This shaft uncouples a valve drive's motor by hand: it turns through 100° and is drawn 5 mm down, 5.6 mm at a crest on the way. Heights are from the drive's foot face, shaft up.

- A 6 mm round lever crosses it at 11 mm, held by a 3 mm pin at right angles. The housing begins at 15.5 mm. A ramp hangs from it, no nearer than 6.3 mm to the shaft's axis; the pin rides on it and so draws the shaft down.
- It slides in an 8 mm bore in the housing, up to 27 mm, and must be watertight there (1.5 mm cord).
- A spring pushes it up with 30 to 48 N through a washer whose top is at 35.4 mm.
- A gear with a 6 mm bore runs on it from 44.5 to 48.5 mm. A light spring, 8.4 mm long, holds it up. It must be able to lag 4 mm behind the rising shaft.
- A steel plate with a 6 mm hole, from 50 to 54 mm, steadies the top. The motor stands on the plate and covers the hole.

The lower end is in the weather. 4,000 a year.

The outer end gets wet and the rest is turned work with cross holes, so I take free-cutting 303 stainless.

A 12 mm hub, 6.5 to 15 mm high, leaves about 3 mm of metal each side of the 6.1 mm lever hole and stays 0.5 mm below the housing and 0.3 mm clear of the ramp. Above it the shaft is 7.96 mm for the bore. Its 5.5 mm seal groove lies at 24 to 26 mm, so the O-ring stays in the bore even at the 5.6 mm crest; it is squeezed 17%.

A clip groove at 35.4 mm takes the main spring's washer, and that clip also carries the light spring. The shaft steps to 5.96 mm at 40 mm, which lets the gear lag 4.5 mm. A second clip above the gear draws it down.

The top ends at 53.5 mm, 0.5 mm below the motor, so it leaves the plate when drawn down. A 0.8 mm chamfer leads it back in.

The model, in FreeCAD:

```python
"""Release shaft. The lever goes in along x, the cam pin along y. Shaft and lever always rise fully; an idler that butts waits on its own spring."""

import FreeCAD as App
import Part
from FreeCAD import Vector

RUN = 0.04
LEVER_D = 6
LEVER_Z = 11
IDLER = (0.7, 21, 0, 44.5, 48.5)
OUT_D = 24
BUSHES = {"main": (OUT_D, 28, 12, 0, 0), "top": (12, 14, 5, 20, 1), "slow": (8, 10, 7.5, 15, 1),
          "small": (6, 8, 4, 12, 1), "cover": (8, 10, 8, 0, 0), "idler": (6, 8, 4, 0, 0)}  # bore, outside, length, flange and its thickness
PLATE_Z = 50
PLATE_T = 4
RELEASE_D = 8
RELEASE_HUB = (12, 6.5, 15)
RELEASE_GROOVE = (5.5, 24, 26)
PIN_D = 3
IDLER_PIN = BUSHES["idler"][0]
IDLER_LAG = 4.5
SPRINGS = {"release": (1.4, 16.5, 3, 24.5, 15.3), "idler": (0.7, 9.8, 2.5, 14, 8.4),
           "manual": (0.9, 10.6, 4, 21.5, 13)}  # wire, outside, active coils, free and fitted length
SPRING_Z = 18.5
SPRING_L = SPRINGS["release"][4]
PLATE_TOP = PLATE_Z + PLATE_T
SPRING_CLIP_Z = SPRING_Z + SPRING_L + 1.6
IDLER_CLIP_Z = IDLER[4]


def spin(points):
    """Revolves an outline of (r, z) about the z axis."""
    outline = Part.makePolygon([Vector(r, 0, z) for r, z in [*points, points[0]]])
    return Part.Face(outline).revolve(Vector(0, 0, 0), Vector(0, 0, 1), 360)


def steps(start, *lengths, edge=0.4, tip=0.4):
    """The outline (r, z) of a shaft from (diameter, end) pairs, chamfered by edge below and by tip above."""
    points = [p for (d, end), z in zip(lengths, [start, *(e for _, e in lengths)]) for p in ((d / 2, z), (d / 2, end))]
    (r0, z0), (r1, z1) = points[0], points[-1]
    return [(0, z0), (r0 - edge, z0), (r0, z0 + edge), *points[1:-1], (r1, z1 - tip), (r1 - tip, z1), (0, z1)]


def groove(d, z0, z1):
    return spin([(d / 2, z0), (d, z0), (d, z1), (d / 2, z1)])


RELEASE_SHAFT = steps(RELEASE_HUB[1], (RELEASE_HUB[0], RELEASE_HUB[2]), (RELEASE_D - RUN, IDLER[3] - IDLER_LAG), (IDLER_PIN - RUN, PLATE_TOP - 0.5), edge=0.8, tip=0.8) if False else steps(
    RELEASE_HUB[1], (RELEASE_HUB[0], RELEASE_HUB[2]), (RELEASE_D - RUN, IDLER[3] - IDLER_LAG),
    (IDLER_PIN - RUN, PLATE_TOP - 0.5), edge=0.8, tip=0.8)
RELEASE_GROOVES = [RELEASE_GROOVE, (6, SPRING_CLIP_Z, SPRING_CLIP_Z + 0.75), (5, IDLER_CLIP_Z, IDLER_CLIP_Z + 0.75)]

shaft = spin(RELEASE_SHAFT)
for sizes in RELEASE_GROOVES:
    shaft = shaft.cut(groove(*sizes))
shaft = shaft.cut(Part.makeCylinder(LEVER_D / 2 + 0.05, 20, Vector(-10, 0, LEVER_Z), Vector(1, 0, 0)))
shaft = shaft.cut(Part.makeCylinder(PIN_D / 2, 20, Vector(0, -10, LEVER_Z), Vector(0, 1, 0)))

result = shaft
Part.show(result)
```
